- A power chip in an alternator regulator gives off 6.4 W. This part passes the heat to the intake air and closes the housing from below.
- The chip lies on its upper face, on a thin insulating bond, over 15.6 x 10 mm. The patch is centred 4.4 mm from the part's middle, along its longer side.
- The part sits in a rebate of 28.6 x 26.6 mm, 1.2 mm deep, and is sealed there against salt water.
- Free height below the rebate's floor: 10 mm.
- Air: up to 100 °C; reckon with 60 W/m²K. The part may warm by 32 K.
- The whole regulator has to stay light.
- Quantity: 200,000 a year.

For 6.4 W at 32 K and 60 W/m²K the sink needs 33 cm² in the air. Its plan gives only 7 cm², so it needs fins. Eight fins, 6.3 mm high and 26 mm long, have 26 cm² on their sides alone. With tips, base and one low fin of 2.1 mm the sum is about 35 cm², and the rise about 31 K.

One section runs the whole length, so the sink is extruded in aluminium 6063-T6, sawn and tumbled. It weighs about 8 g; copper would be 27 g.

The base is 28 x 26 mm, which leaves 0.3 mm all round for the seal. It is 1.7 mm thick, to spread the heat from the off-centre chip. The fins taper from 1.6 to 1.1 mm with rounded tips. At a pitch of 3.25 mm the gaps are 2.15 mm wide at the mouth and less than three times as deep, which keeps the die's tongues sturdy. The total height is 8 mm.

The model, in CadQuery:

```python
"""Heat sink."""

import cadquery as cq

FIN_PITCH, FIN_ROOT, FIN_TIP, FIN_R, TALL_FIN = 3.25, 1.6, 1.1, 0.45, 6.3
SINK_W = 28
SINK_L = 26
SINK_T = 1.7
LOW_FIN = 2.1
FINS = [TALL_FIN] * 5 + [LOW_FIN] + [TALL_FIN] * 3


def sink_fin(x, height):
    fin = [(-FIN_ROOT / 2, 0), (-FIN_TIP / 2, -height), (FIN_TIP / 2, -height), (FIN_ROOT / 2, 0)]
    return (
        cq.Workplane("XZ", origin=(x, SINK_L / 2, -SINK_T))
        .polyline(fin)
        .close()
        .extrude(SINK_L)
        .faces("<Z")
        .edges("|Y")
        .fillet(FIN_R)
    )


result = cq.Workplane("XY", origin=(0, 0, -SINK_T)).box(
    SINK_W, SINK_L, SINK_T, centered=(True, True, False)
)
for k, height in enumerate(FINS):
    result = result.union(sink_fin((k - (len(FINS) - 1) / 2) * FIN_PITCH, height))
```
